Between a robot's tool flange and the plate of a bag gripper there is a distance to fill, and the two have different screw patterns. Seen from the flange's face, the plate's top lies 82 mm lower. The flange is 184 mm across, with a 60 mm centring bore and ten M10 threads on a 160 mm circle, 30° apart but for two opposite places; a 10 mm diamond pin in one of these stands out 10 mm. The plate also has a 60 mm bore. Six M10 screws come up through it on an 80 mm circle and reach 18 mm beyond it, and a 10 mm diamond pin stands up 10 mm at 40 mm radius, midway between two screws and at the same bearing as the flange's pin. Gripper and bags weigh about 190 kg. The flange drive turns them with 784 N m, 1,960 at peak. Weight here costs payload. 120 a year.

It is a round post with a wide foot at one end, turned from 6061-T6 aluminium to save weight. The flange end is 184 mm across and 12 thick, with ten 11 mm holes. The post is 104 mm across, enough to hold the 80 circle's threads, with a 44 mm bore. Peak torque puts only 9 MPa of shear into it. A 4 mm bevel fills the corner between post and flange.

Each end has a 6 mm long spigot, 60 mm less 0.03, which does the centring, so the single pin at each end only has to set the angle. Their reamed holes are 10 mm: right through the flange, and 12 deep in the post.

Aluminium threads need length. The six M10 threads are 24 deep, and the screws fill 18 of that, 1.8 diameters.

CAD program (CadQuery, mm):

```python
"""Tool spacer, drawn upside down: the robot's flange lies at z = 0, and the gripper's plate at z = 82."""

from math import cos, radians, sin, tan
import cadquery as cq

PITCH = {10: 1.5}
CLEAR = {10: 11}
SLIP = 0.03  # taken off the spigots' diameter, so that they slide into their 60 mm bores


def polar(r, angle):
    return r * cos(radians(angle)), r * sin(radians(angle))


def ring(pcd, count, start=None):
    return [polar(pcd / 2, (180 / count if start is None else start) + 360 * k / count) for k in range(count)]


TOOL_D = 184
TOOL_PILOT = 60
TOOL_DOWEL_AT = ring(160, 2, 0)
TOOL_AT = [p for k, p in enumerate(ring(160, 12, 0)) if k % 6]
SPACER_D, SPACER_L, SPACER_FLANGE, SPACER_BORE, SPACER_SPIGOT, SPACER_AT = 104, 82, 12, 44, 6, ring(80, 6)
TOOL_DOWEL, MOUNT_DOWEL, SPACER_DOWEL_OUT = 10, 10, 10  # the spacer has a spigot at each end, and so one diamond dowel
SPACER_TAP, SPACER_TAP_DEPTH = 10, 24
MOUNT_DOWEL_AT = [(40, 0)]


def turned(profile):
    return cq.Workplane("XZ").polyline(profile).close().revolve(360, (0, 0, 0), (0, 1, 0))


def drill(body, tool, at):
    """Cuts equal holes in the gripper's end of the spacer."""
    tools = (
        cq.Workplane("XY", origin=(0, 0, SPACER_L))
        .pushPoints(at)
        .eachpoint(lambda loc: tool.val().moved(loc), useLocalCoordinates=True)
    )
    return body.cut(tools)


SPIGOT_R = (TOOL_PILOT - SLIP) / 2
BORE_R = SPACER_BORE / 2
TOP = SPACER_L + SPACER_SPIGOT
SPACER = [
    (BORE_R, 1 - SPACER_SPIGOT),
    (BORE_R + 1, -SPACER_SPIGOT),
    (SPIGOT_R - 1, -SPACER_SPIGOT),
    (SPIGOT_R, 1 - SPACER_SPIGOT),
    (SPIGOT_R, 0),
    (TOOL_D / 2 - 0.5, 0),
    (TOOL_D / 2, 0.5),
    (TOOL_D / 2, SPACER_FLANGE - 1),
    (TOOL_D / 2 - 1, SPACER_FLANGE),
    (SPACER_D / 2 + 4, SPACER_FLANGE),
    (SPACER_D / 2, SPACER_FLANGE + 4),
    (SPACER_D / 2, SPACER_L - 1),
    (SPACER_D / 2 - 1, SPACER_L),
    (SPIGOT_R, SPACER_L),
    (SPIGOT_R, TOP - 1),
    (SPIGOT_R - 1, TOP),
    (BORE_R + 1, TOP),
    (BORE_R, TOP - 1),
]
body = turned(SPACER)

# Flange: clearance holes and a reamed dowel hole, from the robot's side
underside = cq.Workplane(cq.Plane(origin=(0, 0, 0), xDir=(1, 0, 0), normal=(0, 0, -1)))
body = body.copyWorkplane(underside).pushPoints(TOOL_AT).hole(CLEAR[10], SPACER_FLANGE)
body = (
    body.copyWorkplane(underside)
    .pushPoints(TOOL_DOWEL_AT[:1])
    .cskHole(TOOL_DOWEL, TOOL_DOWEL + 1, 90, SPACER_FLANGE)
)

# Tapped holes, with the tap drill running on below the thread
r = SPACER_TAP / 2
core = r - PITCH[SPACER_TAP] / 2
end = -SPACER_TAP_DEPTH - 3 * PITCH[SPACER_TAP]
tap = turned([
    (0, 0),
    (r, 0),
    (r, -SPACER_TAP_DEPTH),
    (core, -SPACER_TAP_DEPTH),
    (core, end),
    (0, end - core * tan(radians(20))),
])
body = drill(body, tap, SPACER_AT)

# Reamed dowel hole
r = MOUNT_DOWEL / 2
depth = SPACER_DOWEL_OUT + 2
dowel = turned([(0, 0), (r + 0.5, 0), (r, -0.5), (r, -depth), (0, -depth - r * tan(radians(31)))])
result = drill(body, dowel, MOUNT_DOWEL_AT)
```
